The top link of a hitch pulls and pushes on a tiller's mast. Two of these parts, side by side, carry that force down to the gearbox behind.

Datum: the upper joint. There two mast plates stand 46 mm apart inside, with 17.5 mm holes. The lower joint is 222 mm behind and 194 mm below, between two ears at the same spacing with the same holes. Both parts lie between the plates, one against each inner face, and a spacer must fit between them at each joint.

If the tiller's share catches and the tracks pull at 10.8 kN, each part sees 7.5 kN of compression; in normal work the force is smaller and reverses. The tiller is washed down and painted. 120 a year.

This is a straight strut with a pin joint at each end, so a flat bar shape from plate is enough. Laser cutting gives outline and holes in one pass, with no bends or welds.

The holes are 295 mm apart, 17.5 mm for M16 bolts. A 24 mm radius round each leaves 15 mm of metal, and the same 48 mm width runs between them.

At 10 mm thickness the net section beside a hole is 30.5 x 10 = 305 mm², so 7.5 kN gives 25 MPa. Buckling sideways is the other check: pinned at both ends, the strut would hold about 95 kN. S235 is therefore ample, and a dearer steel would gain nothing. Two thicknesses leave 26 mm of the 46 mm gap for the spacers, which lets the bolts be pulled tight without drawing the mast plates together.

The model, in CadQuery:

```python
"""Brace. x points forward, y up and z through the thickness; the upper joint, the brief's datum, is at (-778, 772)."""

import cadquery as cq
from math import atan2, degrees, dist


def bearing_of(start, end):
    return degrees(atan2(end[1] - start[1], end[0] - start[0]))


CLEAR = {3: 3.4, 4: 4.5, 5: 5.5, 6: 6.6, 8: 9, 10: 11, 12: 13.5, 16: 17.5, 20: 22, 24: 26}
BRACE_T, BRACE_TOP, BRACE_FOOT = 10, (-778, 772), (-1000, 578)

middle = ((BRACE_TOP[0] + BRACE_FOOT[0]) / 2, (BRACE_TOP[1] + BRACE_FOOT[1]) / 2)

brace = (
    cq.Workplane("XY")
    .pushPoints([middle])
    .slot2D(dist(BRACE_TOP, BRACE_FOOT) + 2 * 24, 2 * 24, bearing_of(BRACE_FOOT, BRACE_TOP))
    .pushPoints([BRACE_TOP, BRACE_FOOT])
    .circle(CLEAR[16] / 2)
    .extrude(BRACE_T)
)

result = brace
```
